Background: a middle gear in the reduction of a battery toy, turning at about 730 rpm in grease. Places are along its axis, x.
- Runs free on a fixed 2 mm steel pin, between case posts at x −1.55 and 7.15.
- Driven by a 10-tooth nylon pinion, module 0.5, shifted out by 0.3, at x −3.35 to 0.8. Centres 10.5 mm, reduction 3.2.
- Drives a 32-tooth nylon wheel, shifted in by 0.3, at x 5.3 to 7. Centres 10.5 mm, reduction 3.2.
- A crown gear's teeth fill the space below x −2.1. Another wheel, 16.8 mm across and 14.5 mm away, starts at x 1.1.
- The driven wheel's own 10-tooth pinion, 6.2 mm across, starts at x 0.6. Below that, its axis has only a hub and a case post, up to 3.8 mm across.
- Torque when the toy's clutch slips: 12 mN m.
- 100,000 a year.

Ratio and centres settle the teeth: 32 on the wheel and 10 on the pinion. What is left to choose is where they sit and what they are made of. The wheel's tips reach 8.4 mm out and those of the driven wheel's own pinion 3.1 mm, more than the 10.5 mm between them, so the two can't share a place along x. The wheel must lie between x −2.1 and 0.6, so it runs from −1.4 to 0. It clears the crown teeth by 0.7 mm, that pinion by 0.6 mm, and the post beside its rim by 10.5 − 8.4 − 1.9 = 0.2 mm. The pinion goes on to x 7 to cover the whole driven wheel. That leaves 0.15 mm of float at each post.

Both mating gears are nylon, so this one is acetal, moulded in one piece. The pinion carries the most: 12/2.5 = 4.8 N on 1.7 mm of face, or 4.8/(1.7 × 0.5 × 0.3) = 19 MPa. Its teeth are shifted out by 0.3, which leaves 0.9 mm of wall over the bore. The bore is 2.12 mm, with a 1 mm long lead-in at the wheel end that holds grease.

CAD program (FreeCAD, mm):

```python
"""Second gear. Its axis, x in the brief, is Z here, with the same zero and direction."""

import math
import FreeCAD as App
import Part
from FreeCAD import Vector


def polar(radius, degrees):
    return radius * math.cos(math.radians(degrees)), radius * math.sin(math.radians(degrees))


PIN_RUN = 0.12
AXLE_D = 2
MODULE = 0.5
PINION_TEETH = 10
WHEEL_TEETH = 32
SHIFT = 0.3
BACKLASH = 0.06
SECOND_X = ((-1.4, 0), (0, 7))
BORE_LEAD = 1


def half_tooth(teeth, shift, radius):
    """Half the angle, in radians, that an involute tooth of 20 degrees fills at that radius."""
    def involute(angle):
        return math.tan(angle) - angle

    pitch, pressure = MODULE * teeth / 2, math.radians(20)
    thick = MODULE * (math.pi / 2 + 2 * shift * math.tan(pressure)) - BACKLASH
    return thick / (2 * pitch) + involute(pressure) - involute(math.acos(min(pitch * math.cos(pressure) / radius, 1)))


def spur(teeth, z0, z1):
    """A spur gear with a tooth on +X. Pinions are shifted out, and wheels in."""
    shift = SHIFT if teeth == PINION_TEETH else -SHIFT
    pitch = MODULE * teeth / 2
    root, tip = pitch - MODULE * (1.35 - shift), pitch + MODULE * (shift + (0.9 if shift > 0 else 1.1))
    start = pitch * math.cos(math.radians(20))
    middle = (start + tip) / 2

    def spot(radius, side, tooth):
        return Vector(*polar(radius, tooth * 360 / teeth + side * math.degrees(half_tooth(teeth, shift, radius))), z0)

    edges = []
    for k in range(teeth):
        edges += [
            Part.LineSegment(spot(root, -1, k), spot(start, -1, k)).toShape(),
            Part.Arc(spot(start, -1, k), spot(middle, -1, k), spot(tip, -1, k)).toShape(),
            Part.LineSegment(spot(tip, -1, k), spot(tip, 1, k)).toShape(),
            Part.Arc(spot(tip, 1, k), spot(middle, 1, k), spot(start, 1, k)).toShape(),
            Part.LineSegment(spot(start, 1, k), spot(root, 1, k)).toShape(),
            Part.LineSegment(spot(root, 1, k), spot(root, -1, (k + 1) % teeth)).toShape(),
        ]
    return Part.Face(Part.Wire(edges)).extrude(Vector(0, 0, z1 - z0))


def pin_bore(back, end):
    """A running bore for a gear pin, with a long lead-in at the gear's back, which holds grease, and a short one at its end."""
    radius = (AXLE_D + PIN_RUN) / 2
    lead = Part.makeCone(radius + 0.2, radius, BORE_LEAD, Vector(0, 0, back))
    run = Part.makeCylinder(radius, end - 0.2 - back - BORE_LEAD, Vector(0, 0, back + BORE_LEAD))
    mouth = Part.makeCone(radius, radius + 0.2, 0.2, Vector(0, 0, end - 0.2))
    return lead.multiFuse([run, mouth])


wheel, pinion = SECOND_X
gear = spur(WHEEL_TEETH, *wheel).fuse(spur(PINION_TEETH, *pinion)).removeSplitter()
gear = gear.cut(pin_bore(wheel[0], pinion[1])).removeSplitter()

result = gear
Part.show(result)
```
